On a camera drone this piece reaches forward from the left of the nose and holds up a front corner of the plate from which the stabilised camera hangs. From the craft's origin on the floor (x forward, y left, z up, mm) it stands, glued, on the nose deck at z = 49, where two ribs 1 mm thick rise 2.8 mm, at x = 118 (y 60 to 69) and x = 125.4 (y 62 to 68.7); the frame lies on it at z = 86 with 2.2 mm thread-forming screws at (109, 59.4) and (112.3, 63.8), and the plate, sloping 5.5 degrees down to the front, takes one more, square to it, at (183, 60.7, 107.9). A knock puts 15 N up or down on that corner; ahead of x = 120 the camera needs all inside y = 55 and the rotor all outside y = 75, in rain and sun, on 10,000 craft a year.

The load is small but sits 55 mm ahead of the root, so I want depth there and little mass. I mould it in glass-filled nylon as a channel open underneath, with 1.4 mm walls and 0.6 degrees of draft, so both pockets leave the tool downward without a slide. At x = 128 the beam is about 20 mm deep and 9 mm wide. That gives a section modulus near 230 mm³, and 15 N x 55 mm makes about 4 MPa. Toward the tip the underside rises, as the moment falls.

The rear pocket drops over the nose's two ribs, which locate the foot sideways. Its roof is 4.5 mm thick, because the two frame screws bite there; their pilots are moulded. At the tip a hollow post rises to the plate, with a thick cross rib inside for the third screw. That hole leans with the plate, against the direction of draw, so it is drilled afterwards.

CAD program (CadQuery, mm):

```python
"""Left prong."""

import math
import cadquery as cq

WALL = 1.4  # mouldings
PILOT = 1.7
SEAM_Z = 86
RAIL_SLOPE, RAIL_TIP_X, RAIL_TIP_Z = 5.5, 192, 107  # underside of the camera's sloping plate
PRONG_SCREWS = [(109, 59.4), (112.3, 63.8)]
RAIL_SCREWS = [(60, 24), (183, 60.7)]
DECK_Z = 49
PRONG_PLAN = [(103.2, 52.2, 2.4), (112, 56, 6), (123, 61, 12), (150, 61, 60), (192, 56.5, 1.6), (192, 64.3, 1.6), (150, 68.7, 60), (124, 70, 30), (112, 70.3, 2)]
PRONG_KEEL = [(127.4, DECK_Z), (128, 66.5), (192, 87)]


def tan(angle):
    return math.tan(math.radians(angle))


def ring(plan, z=0, inset=0):
    """The outline at height z, drawn in by inset, with round corners."""
    given = [cq.Vector(x, y, 0) for x, y, _ in plan]
    count = len(given)
    ways = [(given[(k + 1) % count] - given[k]).normalized() for k in range(count)]
    inward = [cq.Vector(-w.y, w.x, 0) for w in ways]
    corners = [given[k] + (inward[k - 1] + inward[k]) * (inset / (1 + ways[k - 1].dot(ways[k]))) + cq.Vector(0, 0, z) for k in range(count)]
    arcs = []
    for k, corner in enumerate(corners):
        turn = math.atan2(ways[k - 1].cross(ways[k]).z, ways[k - 1].dot(ways[k]))
        radius = max(plan[k][2] - math.copysign(1, turn) * inset, 0.4)
        room = 0.48 * min((corner - corners[k - 1]).Length, (corner - corners[(k + 1) % count]).Length)
        reach = min(radius * math.tan(abs(turn) / 2), room)
        crown = corner + (ways[k] - ways[k - 1]).normalized() * (reach * math.tan(abs(turn) / 4))
        arcs.append((corner - ways[k - 1] * reach, crown, corner + ways[k] * reach))
    edges = []
    for k in range(count):
        edges.append(cq.Edge.makeThreePointArc(*arcs[k]))
        edges.append(cq.Edge.makeLine(arcs[k][2], arcs[(k + 1) % count][0]))
    return cq.Wire.assembleEdges(edges)


def slab(plan, z0, z1, draft, inset=0):
    """The outline raised from z0 to z1, narrowing by its draft."""
    rings = [ring(plan, z0, inset), ring(plan, z1, inset + abs(z1 - z0) * tan(draft))]
    return cq.Workplane(obj=cq.Solid.makeLoft(rings, True))


def across(profile, half=100):
    """A side view in X and Z, drawn out to both sides."""
    return cq.Workplane("XZ").polyline(profile).close().extrude(half, both=True)


def post(at, root, tip, d, draft=0.7):
    """The core of a hole: d at its tip, growing toward its root."""
    height = abs(tip - root)
    return cq.Workplane(obj=cq.Solid.makeCone(
        d / 2 + height * tan(draft), d / 2, height,
        cq.Vector(at[0], at[1], root), cq.Vector(0, 0, tip - root)))


def cross_rib(x, y0, y1, root, tip, thick=1, draft=0.7):
    """An upright rib along Y, as thick as given at its tip."""
    grow = abs(tip - root) * tan(draft)
    return (
        cq.Workplane("XY", origin=(x, (y0 + y1) / 2, root))
        .rect(thick + 2 * grow, y1 - y0 + 2 * grow)
        .workplane(offset=tip - root)
        .rect(thick, y1 - y0)
        .loft(ruled=True)
    )


def rail_z(x):
    return RAIL_TIP_Z + (RAIL_TIP_X - x) * tan(RAIL_SLOPE)


def rail_run(x):
    """The distance along the camera's sloping plate from its tip to x."""
    return (x - RAIL_TIP_X) / math.cos(math.radians(RAIL_SLOPE))


RAIL_PLACE = cq.Location((RAIL_TIP_X, 0, RAIL_TIP_Z), (0, RAIL_SLOPE, 0))


def plan(wall):
    return slab(PRONG_PLAN, DECK_Z - 2, 112, draft=0.6, inset=wall - 0.3)


top = [(190, rail_z(190)), (175.6, rail_z(175.6)), (174, 92), (122, SEAM_Z), (100, SEAM_Z)]
post_screw = (rail_run(RAIL_SCREWS[1][0]), RAIL_SCREWS[1][1])
prong = plan(0).intersect(across([(100, DECK_Z), *PRONG_KEEL, *top]))

pockets = [[(100, 40), (126.3, 40), (125.6, SEAM_Z - 4.5), (100, SEAM_Z - 4.5)],
           [(127.9, 60), (191.3, 75), (190.5, 87), (188.7, rail_z(188.7) - WALL), (176.9, rail_z(176.9) - WALL), (175.2, 90.7), (128.3, 85.3)]]
for pocket in pockets:
    prong = prong.cut(across(pocket).intersect(plan(WALL)))

prong = prong.union(cross_rib(RAIL_SCREWS[1][0] - 0.2, 55, 66, 107, 102.5, 4.2).intersect(plan(WALL / 2)))

for at in PRONG_SCREWS:
    prong = prong.cut(post(at, SEAM_Z + 1, SEAM_Z - 5, PILOT - 0.05, 0.5))

rail_pilot = (
    cq.Workplane(cq.Plane(RAIL_PLACE))
    .workplane(offset=1)
    .moveTo(*post_screw)
    .circle(PILOT / 2)
    .extrude(-8)
)
result = prong.cut(rail_pilot)
```
